A magnet lifts this plunger off a valve seat by 0.2 mm to let silane through, and two flat springs return it with 1.1 N, in whatever position the valve is mounted. Measured up from the seat, it holds a flush rubber pad 3.5 mm wide and 0.8 mm thick; the springs, 0.2 mm thick with 8.1 mm holes and arms that begin at 9.2 mm diameter, are laser-welded to it, one from below at 1.2 mm and one from above at 7.2 mm; a fixed roof at 8.7 mm, with a 7.4 mm mouth, stops it. Above the roof it moves in a 7 mm sleeve without touching, toward a magnet pole at 20.6 mm that must stay 0.4 mm away at full lift, where the pull is 3.2 N; build 4,000 a year.

It must carry flux and live in silane, so it is turned from 430, a magnetic stainless steel; 316L would hardly be pulled.

The stem is 6.5 mm, which leaves 0.25 mm to the sleeve all round. At 3.2 N its end face needs only √(2 × 1.26e-6 × 3.2 / 27e-6) = 0.55 T in the gap, far from saturation. A length of 20 mm leaves 0.6 mm to the pole when shut and 0.4 mm when open.

A 9.2 mm collar from 1.2 to 7.2 mm gives both springs a shoulder, 0.55 mm wide outside their holes, for the weld spots. The lower spring pulls the plunger down through its spots alone. The collar ends where their arms begin, so the arms bend freely. The 8 mm hubs on either side centre the springs.

The upper hub ends at 8.5 mm and meets the roof after 0.2 mm, on a ring 0.3 mm wide outside the mouth. Metal thus sets the lift, and the pole is never touched.

All this weighs about 7 g, or 0.07 N, so the mounting position hardly changes the closing force. The pad is moulded into a plain pocket in the lower face.

The model, in build123d:

```python
"""Plunger."""

from build123d import *

BODY_H = 25
CHAMBER_DEEP = 1.5
CHAMBER_Z = BODY_H - CHAMBER_DEEP
LIFT = 0.2
ORIFICE_H = 2.8
SPRING_SPAN = 6
PLUNGER_D, PLUNGER_L, COLLAR_D, HUB_D, NOSE_H = 6.5, 20, 9.2, 8, 1.2
PAD_D, PAD_T = 3.5, 0.8  # FKM of 90 Shore A
ROOF_DEEP = 10
SEAT_Z = CHAMBER_Z + ORIFICE_H
ROOF_Z = BODY_H + ROOF_DEEP
HUB_H = ROOF_Z - LIFT - SEAT_Z
CUT = Mode.SUBTRACT


def rod(d, z0, z1, mode=Mode.ADD):
    with Locations((0, 0, (z0 + z1) / 2)):
        Cylinder(d / 2, abs(z1 - z0), mode=mode)


def turned(points, mode=Mode.ADD):
    """Revolves a contour of (diameter, z), closed along the axis."""
    with BuildSketch(Plane.XZ, mode=Mode.PRIVATE) as section:
        Polygon((0, points[0][1]), *[(d / 2, z) for d, z in points], (0, points[-1][1]), align=None)
    revolve(section.sketch, Axis.Z, mode=mode)


PLUNGER = [(PLUNGER_D - 0.6, PLUNGER_L), (PLUNGER_D, PLUNGER_L - 0.3), (PLUNGER_D, HUB_H), (HUB_D, HUB_H),
           (HUB_D, NOSE_H + SPRING_SPAN), (COLLAR_D, NOSE_H + SPRING_SPAN)]
PLUNGER_NOSE = [(HUB_D - 0.6, 0), (HUB_D, 0.3), (HUB_D, NOSE_H)]

with BuildPart() as plunger:
    turned([*PLUNGER, (COLLAR_D, NOSE_H), *PLUNGER_NOSE[::-1]])
    rod(PAD_D, 0, PAD_T, CUT)

result = plunger.part
```
